Design the piston for a gripper's double-acting air cylinder with a return spring on the rod side. Measure from the joint between the two housings, z = 0, with the piston at its rear stop.

- Bore 22 mm, flat rear wall at z = 19.5, rear air entering from the side at z = 17.6.
- Rod 5.97, ending at z = 14.8, tapped M3.
- Spring 15.6 outside, 12.2 inside, 18.5 long, lower end at z = -1.2.
- After 4.2 mm of stroke towards the joint, the piston must land on an 11 mm boss whose top is at z = 7.2. The housing round the spring ends at z = 4.
- It carries a ring magnet, 21.5 × 18 × 2, for switches in the cylinder's wall, centred at z = 9.4.

Air is 4 to 6.5 bar; the spring pushes with up to 92 N. It makes several million strokes a year and should be light. Make 600 a year.

The spring's upper end lies only 2.2 mm below the rear wall, so the piston becomes a cup over it. The seat is 8.9 deep and leaves 1.9 mm of crown. The piece is 11.1 high, turned from 7075 with the seat milled, and hard anodised.

The lands are 21.7 across and stay 0.15 mm off the bore. A 2.5 mm groove for a PTFE guide ring carries the side load, and a groove 1.9 wide takes a 1.5 mm O-ring, squeezed 12%. The magnet is bonded on a step at the skirt's end.

Inside, a hub takes the rod in a pilot bore 3.4 deep. Its lower face lands on the boss, while the skirt still clears the housing by 0.2 mm. A central screw with a sealing washer sits in a 7.8 mm counterbore.

At the rear only a small ring, 0.3 high, touches the wall, so that air gets behind the crown at once.

The part in OpenSCAD (millimetres):

```openscad
// Piston, with z = 0 at its skirt's end, which lies 8.4 above the housings' joint at the rear stop; z points to the rear wall.

$fn = 96;

BODY_D = 38;
TAB_H = 10;  // the tabs stand this far out of the guide housing
GUIDE_H = 17;
EDGE = 0.3;  // edge break and lead-in
FINE_EDGE = 0.2;
STROKE = 4;  // of each jaw
OVERTRAVEL = 0.2;  // takes up the hook's play, so that a jaw makes its whole stroke
POCKET_DEPTH = 14.3;
BORE_DEPTH = 19.5;
GROOVE_W = 1.9;
ROD_D = 6;
BUSH_L = 6;
BUSH_SINK = 0.4;  // clears the fillet of the wedge's stem
LAND = 0.8;  // beside each groove of rod boss and piston
WEDGE_ANGLE = 45;  // to the axis
PISTON_D = 21.7;  // its lands stay clear of the bore
PISTON_H = 11.1;
CROWN_D = 20.4;
STOP_D = 10.4;  // the ring that lands on the rear wall
STOP_H = 0.3;
GROOVE_D = 19.35;
BAND_GROOVE_D = 18.9;  // for an ISO 10766 guide ring
BAND_GROOVE_W = 2.5;
PILOT_DEPTH = 3.4;
PISTON_HOLE_D = 3.2;
PISTON_BORE_D = 7.8;
PISTON_SEAT_Z = 8.3;  // of the sealing washer
MAGNET_T = 2;
MAGNET_HUB_D = 17.9;
SEAT_D = 16.2;  // ring seats in guide housing and piston
SEAT_HUB_D = 11;
PISTON_SEAT_DEPTH = 8.9;
SEAM_Z = TAB_H + GUIDE_H;
BUSH_Z = POCKET_DEPTH + BUSH_SINK;
BUSH_TOP = BUSH_Z + BUSH_L;
ROD_GROOVE_Z = BUSH_TOP + LAND;
BOSS_TOP = ROD_GROOVE_Z + GROOVE_W + LAND;
JAW_TRAVEL = STROKE + OVERTRAVEL;
PISTON_STROKE = round(100 * JAW_TRAVEL / tan(WEDGE_ANGLE)) / 100;
PISTON_Z = SEAM_Z + BORE_DEPTH - PISTON_H;
HUB_Z = TAB_H + BOSS_TOP + PISTON_STROKE - PISTON_Z;
PILOT_TOP = HUB_Z + PILOT_DEPTH;
BAND_Z = MAGNET_T + LAND;
PISTON_GROOVE_Z = BAND_Z + BAND_GROOVE_W + LAND;
CROWN_Z = PISTON_GROOVE_Z + GROOVE_W + LAND;

PISTON_OUTSIDE = [
    [MAGNET_HUB_D / 2 - FINE_EDGE, 0],
    [MAGNET_HUB_D / 2, FINE_EDGE],
    [MAGNET_HUB_D / 2, MAGNET_T],
    [PISTON_D / 2, MAGNET_T],
    [PISTON_D / 2, CROWN_Z - EDGE],
    [PISTON_D / 2 - EDGE, CROWN_Z],
    [CROWN_D / 2, CROWN_Z],
    [CROWN_D / 2, PISTON_H - STOP_H - EDGE],
    [CROWN_D / 2 - EDGE, PISTON_H - STOP_H],
    [STOP_D / 2 + STOP_H, PISTON_H - STOP_H],
    [STOP_D / 2, PISTON_H]
];
PISTON_INSIDE = [
    [SEAT_D / 2 + EDGE, 0],
    [SEAT_D / 2, EDGE],
    [SEAT_D / 2, HUB_Z],
    [ROD_D / 2 + EDGE, HUB_Z],
    [ROD_D / 2, HUB_Z + EDGE],
    [ROD_D / 2, PILOT_TOP],
    [PISTON_HOLE_D / 2, PILOT_TOP],
    [PISTON_HOLE_D / 2, PISTON_SEAT_Z],
    [PISTON_BORE_D / 2, PISTON_SEAT_Z],
    [PISTON_BORE_D / 2, PISTON_H - EDGE],
    [PISTON_BORE_D / 2 + EDGE, PISTON_H]
];

function reversed(points) = [for (i = [len(points) - 1 : -1 : 0]) points[i]];

// Half section of a ring on z = 0: a groove or a seat.
module ring(outer, inner, height) {
    translate([inner / 2, 0])
        square([(outer - inner) / 2, height]);
}

module piston() {
    rotate_extrude()
        difference() {
            polygon(concat(PISTON_OUTSIDE, reversed(PISTON_INSIDE)));
            // seal groove
            translate([0, PISTON_GROOVE_Z])
                ring(BODY_D, GROOVE_D, GROOVE_W);
            // band groove
            translate([0, BAND_Z])
                ring(BODY_D, BAND_GROOVE_D, BAND_GROOVE_W);
            // spring seat
            ring(SEAT_D, SEAT_HUB_D, PISTON_SEAT_DEPTH);
        }
}

piston();
```
